Design the shaft of a small servo motor, 4,000 rpm both ways. Positions are from the mounting face, positive toward the encoder.

- Wave generator hub: bore 8 mm, −22.3 to −5, with a 2 × 2 × 8 key centred at −10.6; an M3 screw and washer clamp it from the end.
- Lip seal for 10 mm: −2 to 3.
- Brake hub: bore 10 mm, 12.5 to 22.5, 3 × 3 × 8 key centred at 17.2, a 10 × 1 circlip ahead of it.
- Bearings, bore 12 mm, 8 wide: from 22.5 and from 61.5.
- Rotor: 33.5 to 59.5, bore 15.1 mm, with 2.8 mm wide tabs reaching in to radius 6.3 mm. It slides on from the encoder's end and is bonded to the shaft.
- Encoder coupling: a 2.96 mm slot, 1 mm off the axis, taking 3.3 mm of shaft up to 76.

Torque is 0.9 N m at peak, and 1.65 N m between wave generator and brake if the brake slips. We build 6,000 a year.

The diameters rise from both ends to a 17 mm collar, so every piece slides on from its own side. The collar is 3 mm long, with the front bearing against one face and the rotor against the other.

C45 is strong enough with ease: under the output keyway a 6.8 mm round is left, and 1.65 N m gives 16 × 1,650 / (π × 6.8³) = 27 MPa. It also hardens locally, which the seal's track needs. The shaft is turned, milled, hardened there and ground on its seats, between centres. The cone in its output end is therefore 60°; at 90° it would touch the centre only along the thread's edge. At the other end one flank of the tang passes 0.5 mm from the axis and would leave no room for a centre, so the blank is 5 mm longer there, with a 60° centre in it; that length is cut off, and the tang milled, after grinding.

The shaft ends at −22, 0.3 mm short of the hub's seat, so the screw clamps the hub against the shoulder and not the washer against the shaft. Relief grooves 0.2 mm deep let the wheel run out at the ground shoulders.

The rotor's keyway is 1.4 mm deep. Its floor, at radius 6.1 mm, lies just above the rear bearing's seat, so the cutter runs out without touching it. The tang is 3 mm thick, for a grip of 0.04 mm in the coupling.

The model, in CadQuery:

```python
"""Shaft. Its origin lies in the mounting face."""

import math
import cadquery as cq

PITCH = {2.5: 0.45, 3: 0.5, 4: 0.7}
DRILL_POINT, CENTRE_POINT = 140, 60
HOUSING_L = 16.5
FRONT_AT, FRONT_L = HOUSING_L, 20
FRONT_FLOOR = 6
MAIN_BEARING = (12, 28, 8, 17.1)  # 6001: bore, outside, width, inner ring
FRONT_BEARING_AT = FRONT_AT + FRONT_FLOOR
STACK_AT, SHEET_T, SHEETS = FRONT_AT + FRONT_L, 0.5, 30
STACK_L = SHEET_T * SHEETS  # gauged under pressure, and made up to within 0.25 by a sheet more or less
REAR_AT = STACK_AT + STACK_L
REAR_L = 19
ADAPTER_AT = REAR_AT + REAR_L
REAR_BEARING_AT = ADAPTER_AT - MAIN_BEARING[2] - 1
ROTOR_AT = STACK_AT - 1.5
END_PLATE_T = 1.5
SHAFT_AT, OUTPUT_D, OUTPUT_L, OUTPUT_THREAD_L = -22, 8, 17, 6.5  # h6, with a DIN 6885 key and an M3 thread in its end
LAND_D, COLLAR_D, ROTOR_SEAT_D, STUB_D = 10, 17, 15, 9
JOURNAL_D = MAIN_BEARING[0] + 0.005  # the middle of k5
SHAFT_CLIP_GROOVE = 9.6
SHAFT_CLIP_SLOT = 1.1
RELIEF_W, RELIEF_DEPTH, SHAFT_EDGE = SHAFT_CLIP_SLOT, 0.2, 0.3
OUTPUT_KEY, BRAKE_KEY, KEY_L = (2, 1.2, 1), (3, 1.8, 1.4), 8  # DIN 6885 A: width, depth in the shaft, depth in the hub
OUTPUT_KEY_AT, BRAKE_KEY_AT, ROTOR_KEYWAY_W, ROTOR_KEYWAY_DEPTH = -10.6, 17.2, 3, 1.4
TANG_T, TANG_L, SHAFT_END_AT, CENTRE_D = 3, 4, 76, 3.8  # the blank is 5 mm longer, for a centre that is cut off after grinding
TANG_OFFSET = 1  # half a turn wrong, the coupling would lie 2 mm off the axis, where it has no room, so the encoder seats one way only
HUB_L = 10
HUB_END_PLAY = 0.15
HUB_AT = FRONT_BEARING_AT - HUB_L
HUB_GROOVE_AT = HUB_AT - HUB_END_PLAY - SHAFT_CLIP_SLOT


def lean(depth, angle):
    """How far a line that leans by that angle moves over that depth."""
    return depth * math.tan(math.radians(angle))


def turned(*corners):
    """A round piece about the z axis, from the (r, z) corners of its half section."""
    return cq.Workplane("XZ").polyline(corners).close().revolve(360, (0, 0, 0), (0, 1, 0))


def ring(outside, bore, z0, z1):
    return turned((bore / 2, z0), (outside / 2, z0), (outside / 2, z1), (bore / 2, z1))


def drill_depth(thread, length):
    """The tap drill goes three pitches deeper than the thread."""
    return length + 3 * PITCH[thread]


def tapped_hole(thread, length, z):
    """A drilled hole up from z, with its point, and tapped to that length."""
    r, end = (thread - PITCH[thread]) / 2, z + drill_depth(thread, length)
    return turned((0, z - 1), (thread / 2, z - 1), (thread / 2, z + length), (r, z + length),
                  (r, end), (0, end + lean(r, 90 - DRILL_POINT / 2)))


def keyway(length, width, middle, floor):
    """A round-ended keyway on the +x side, open outward from its floor."""
    return cq.Workplane("YZ", origin=(floor, 0, middle)).slot2D(length, width, 90).extrude(COLLAR_D)


SHAFT_STEPS = [(OUTPUT_D - 0.01, SHAFT_AT + OUTPUT_L), (LAND_D - 0.02, FRONT_BEARING_AT + 0.2), (JOURNAL_D, FRONT_BEARING_AT + MAIN_BEARING[2]),
               (COLLAR_D, ROTOR_AT - END_PLATE_T), (ROTOR_SEAT_D, REAR_BEARING_AT), (JOURNAL_D, REAR_BEARING_AT + MAIN_BEARING[2] + 0.5),
               (STUB_D, SHAFT_END_AT)]  # each diameter, and where it ends
SHAFT_GROOVES = [(SHAFT_STEPS[0][0] - 2 * RELIEF_DEPTH, SHAFT_STEPS[0][1] - RELIEF_W), (SHAFT_CLIP_GROOVE, HUB_GROOVE_AT),
                 (SHAFT_STEPS[1][0] - 2 * RELIEF_DEPTH, SHAFT_STEPS[1][1] - RELIEF_W), (JOURNAL_D - 2 * RELIEF_DEPTH, SHAFT_STEPS[2][1] - RELIEF_W),
                 (JOURNAL_D - 2 * RELIEF_DEPTH, REAR_BEARING_AT)]  # each root diameter, and where it starts
OUTPUT_KEY_R, BRAKE_KEY_R = OUTPUT_D / 2 - OUTPUT_KEY[1], LAND_D / 2 - BRAKE_KEY[1]
SHAFT_KEYWAYS = [(OUTPUT_KEY[0], OUTPUT_KEY_AT, OUTPUT_KEY_R), (BRAKE_KEY[0], BRAKE_KEY_AT, BRAKE_KEY_R)]  # width, middle and floor
ROTOR_KEYWAY_START = ROTOR_AT - END_PLATE_T - 0.2


def stepped(steps, start, edge):
    """The outline of a stepped shaft, with each outer edge broken."""
    corners, before = [], 0
    for k, (d, end) in enumerate(steps):
        after = steps[k + 1][0] if k + 1 < len(steps) else 0
        rise = min(edge, 0.2 * (d - before))
        corners += [(d / 2 - rise, start), (d / 2, start + rise)] if d > before else [(d / 2, start)]
        corners += [(d / 2, end - edge), (d / 2 - edge, end)] if d > after else [(d / 2, end)]
        start, before = end, d
    return corners


shaft = turned((0, SHAFT_AT), *stepped(SHAFT_STEPS, SHAFT_AT, SHAFT_EDGE), (0, SHAFT_END_AT))
for d, start in SHAFT_GROOVES:
    shaft = shaft.cut(ring(COLLAR_D, d, start, start + RELIEF_W))
for width, middle, floor in SHAFT_KEYWAYS:
    shaft = shaft.cut(keyway(KEY_L, width, middle, floor))
shaft = shaft.cut(keyway(REAR_BEARING_AT - ROTOR_KEYWAY_START + ROTOR_KEYWAY_W, ROTOR_KEYWAY_W,
                         (ROTOR_KEYWAY_START + REAR_BEARING_AT) / 2, ROTOR_SEAT_D / 2 - ROTOR_KEYWAY_DEPTH))
shaft = shaft.cut(
    cq.Workplane("XY", origin=(0, TANG_OFFSET, SHAFT_END_AT - TANG_L))
    .rarray(1, TANG_T + STUB_D, 1, 2)
    .rect(2 * STUB_D, STUB_D)
    .extrude(2 * TANG_L)
)
shaft = shaft.cut(tapped_hole(3, OUTPUT_THREAD_L, SHAFT_AT))
shaft = shaft.cut(turned((0, SHAFT_AT), (CENTRE_D / 2, SHAFT_AT), (0, SHAFT_AT + lean(CENTRE_D / 2, 90 - CENTRE_POINT / 2))))

result = shaft
```
